Removable lid for a low tugger that drives under carts in dry halls; 120 a year.

Datum: the centre of the plane formed by the frame's top edges; x across, y along, z up.

- Rest on that plane and on four steel cross channels at y ±73 and ±326, which belong to the lid.
- Meet packing washers at x ±208, with M4 threads at y 0 and ±570, z -14.
- Reach down to the side panels' upper edges at z -31, and lengthwise to the end covers at y ±624.
- Let 30 mm tow pins rise at (58, -268) and (-58, 268). The lid must never take their pull.
- Let four folding handles, 72 × 38 mm, swing up at (±130, ±326).
- Let a finger press a 10 mm button at (158, 16) from z 3 down to z 0.
- Stay below z 20, and come off in one person's hands.

The lid keeps dirt out and comes off often, so it should be light and stiff with few screws. I cut it from 2 mm DC01 and fold down both long edges. Steel lets the cross channels be welded on, and no forming tool is needed.

The skirts are 32 mm deep overall. They stiffen the long edges, stop 1 mm above the side panels, and take the six screws, so the top has no heads on it. Their holes are 4.8 mm for M4, because the frame behind them is welded. The length is 1,244 mm, which leaves 2 mm to each end cover.

The pin holes are 50 mm. That leaves 10 mm all round a 30 mm pin, so the pull stays in the frame. The handle openings are 84 × 46 mm with 12 mm corners, and a 13 mm hole lets a fingertip follow the button 2 mm below the lid's face.

The model, in FreeCAD:

```python
"""Deck. Here z counts from the floor: the frame's top edges, z 0 in the brief, lie at z 234."""

import FreeCAD as App
import Part
from FreeCAD import Vector

HALF_W, DECK_Z, BODY_Y = 210, 236, 622
SKIN = 2
SKIRT_Z = 204
DECK_SCREWS = [(-570, 220), (0, 220), (570, 220)]
PIN_AT, PIN_HOLE = (58, -268), 50
RING_AT, RING_OPENING = (132, -326), (84, 46, 12)
BREAKER_AT, BREAKER_HOLE = (158, 16), 13
COARSE = {4: 4.8, 5: 5.8, 6: 7}  # ISO 273, coarse: for what is screwed to the welded frame


def block(half_w, top, r):
    """A block from the skirt's lower edge up, its two long top edges rounded by r."""
    box = Part.makeBox(2 * half_w, 2 * BODY_Y, top - SKIRT_Z, Vector(-half_w, -BODY_Y, SKIRT_Z))
    edges = [e for e in box.Edges if e.BoundBox.YLength > BODY_Y and e.CenterOfMass.z > top - 0.1]
    return box.makeFillet(r, edges)


def grid(x, y):
    return [(i * x / 2, j * y / 2) for i in (-1, 1) for j in (-1, 1)]


# Bends have an inside radius of one thickness.
deck = block(HALF_W, DECK_Z, 2 * SKIN).cut(block(HALF_W - SKIN, DECK_Z - SKIN, SKIN))

# The cutters stand out by one thickness on either side of the sheet.
low, depth = DECK_Z - 2 * SKIN, 3 * SKIN
cutters = []

length, width, radius = RING_OPENING
for x, y in grid(2 * RING_AT[0], 2 * RING_AT[1]):
    opening = Part.makeBox(length, width, depth, Vector(x - length / 2, y - width / 2, low))
    corners = [e for e in opening.Edges if e.BoundBox.ZLength > depth / 2]
    cutters.append(opening.makeFillet(radius, corners))

for x, y in (PIN_AT, (-PIN_AT[0], -PIN_AT[1])):
    cutters.append(Part.makeCylinder(PIN_HOLE / 2, depth, Vector(x, y, low)))

cutters.append(Part.makeCylinder(BREAKER_HOLE / 2, depth, Vector(*BREAKER_AT, low)))

for y, z in DECK_SCREWS:
    start = Vector(-HALF_W - SKIN, y, z)
    cutters.append(Part.makeCylinder(COARSE[4] / 2, 2 * (HALF_W + SKIN), start, Vector(1, 0, 0)))

for cutter in cutters:
    deck = deck.cut(cutter)

result = deck.removeSplitter()
Part.show(result)
```
